Where a twin-belt conveyor passes a machine's wall, a sliding shutter closes the upper part of the port. This part closes the rest. Datum: conveyor middle, top of belts.

- Wall opening: 145 mm to each side, from 90 below to 45 above.
- Two tracks, each from 80 to 125 mm off the middle, from 72 below to 15 above. The belts, from 82 to 102 mm off the middle, return at 74 below. Carriers slide at 0.
- A cross bar behind offers M5 threads 13 mm to each side, 37 below; its face is 13 mm inside the wall.
- The shutter moves within 5 mm of the wall. Shut, its tongue, 102 mm to each side, comes down to 3 above, and its wings reach 148 mm out and down to 18 above.
- An M12 x 1 inductive switch must look at a wing from 141.5 mm to one side, 20 above.
- Cables pass just outside the tracks, their middles 135 to 142 mm out and 34 to 40 below: at one wall two, of 4 and 5 mm, beside the same track; at the other wall one of 4 mm beside each track.
- Slots along the conveyor: 5 mm at most.
- 40 a year.

The gap has to follow the conveyor's outline, and a laser cuts that from flat sheet in one pass. 3 mm DC01 lies on the cross bar with its outer face 10 mm inside the wall, which leaves the shutter free.

The inner edges keep at least 3.5 mm from the belts, 4 mm from the tracks' outer sides, and 1.5 mm from the tracks' other faces and the carriers. A middle tooth, 78.5 mm to each side, rises between the tracks to 1.5 mm below the carriers, which lie flat on the belts and can't dip between them. The band under the belts starts at 78 below, and from 106 mm outward its edge steps up to 73.5 below. The uprights begin 129 mm out and rise to 60 above, so they overlap the shut wings.

The limit of 5 mm on slots sets the step and the tooth. A straight edge at 78 below would leave 6 mm open under each track beside its belt (78 - 72); the step leaves 4 mm beside the belt and 1.5 mm under the track. A tooth 4 mm below the carriers would leave 7 mm to the shut tongue (4 + 3); this one leaves 4.5 mm (1.5 + 3). At 4 mm from the tracks, the tooth would also let a rod of 6 mm through at its upper corners and its foot.

The frame is 308 mm wide and reaches 100 below, so it laps the wall opening by 9 to 10 mm.

One upright carries the switch in a tapped M12 x 1 hole, with 6.5 mm of steel at each side. A notch of 17 x 14 mm in both uprights passes the cables with 2 mm to spare, so one shape serves both walls. These notches are the widest openings left. Powder coat keeps off rust.

CAD program (CadQuery, mm):

```python
"""Port frame."""

import math
import cadquery as cq


def both(offset, middle=0):
    return middle - offset, middle + offset


def span(size, middle=0):
    return both(size / 2, middle)


clear = {3: 3.4, 4: 4.5, 5: 5.5, 6: 6.6, 8: 9, 10: 11, 12: 13.5, 16: 17.5}
belt_top = 1000
pulley_d = 70
belt = (20, 2)
belt_y = 92
drum_z = belt_top - belt[1] - pulley_d / 2
track_out = 125
track_w = 45
lip = (20, 17)
port_frame_w = 308
port_frame_z = (900, 1060)
port_frame_t = 3
port_frame_gap = 4
port_frame_fit = 1.5  # to the carriers, and to the tracks' inner and lower faces: it keeps the slots within 5
port_notch = (17, 14)
shutter_stroke = 40
shutter_gap = 3
shutter_z = drum_z + pulley_d / 2 + lip[1] + shutter_gap + shutter_stroke  # open: its wings' lower edge
port_frame_screws = [(y, drum_z) for y in both(13)]
shutter_switch_at, switch_m = (141.5, shutter_z - shutter_stroke + 2), (12, 1)  # the wing covers the switch only once its tongue is below a carrier's top


def make_port_frame():
    """Screwed to a cross tie, it closes the port round the tracks and between them.

    x runs inward from its outer face, y from the conveyor's middle, and z from the floor, with the top of the belts at 1000.
    """
    gap, fit, (low, high), out = port_frame_gap, port_frame_fit, port_frame_z, port_frame_w / 2
    tooth, side, base, notch = track_out - track_w - fit, track_out + gap, drum_z - pulley_d / 2 - belt[1] - gap, span(port_notch[1], drum_z)
    step = (belt_y + belt[0] / 2 + gap, drum_z - pulley_d / 2 - fit)  # beside the belt, the band's edge rises to the track
    half = [
        (tooth, belt_top - fit),
        (tooth, base),
        (step[0], base),
        step,
        (side, step[1]),
        (side, notch[0]),
        (side + port_notch[0], notch[0]),
        (side + port_notch[0], notch[1]),
        (side, notch[1]),
        (side, high),
        (out, high),
        (out, low),
    ]
    rounded = {
        0.5: [half[0]],
        2: [half[5], half[8]],
        3: [half[6], half[7], *half[9:]],
    }

    frame = (
        cq.Workplane("YZ")
        .polyline(half + [(-y, z) for y, z in reversed(half)])
        .close()
        .extrude(port_frame_t)
    )
    for radius, corners in rounded.items():
        frame = (
            frame.edges("|X")
            .filter(lambda e: any(math.dist((abs(e.Center().y), e.Center().z), c) < 1e-4 for c in corners))
            .fillet(radius)
        )

    return (
        frame.copyWorkplane(cq.Workplane("YZ", origin=(port_frame_t, 0, 0)))
        .pushPoints(port_frame_screws)
        .hole(clear[5])
        .pushPoints([shutter_switch_at])
        .hole(switch_m[0])
    )


result = make_port_frame()
```
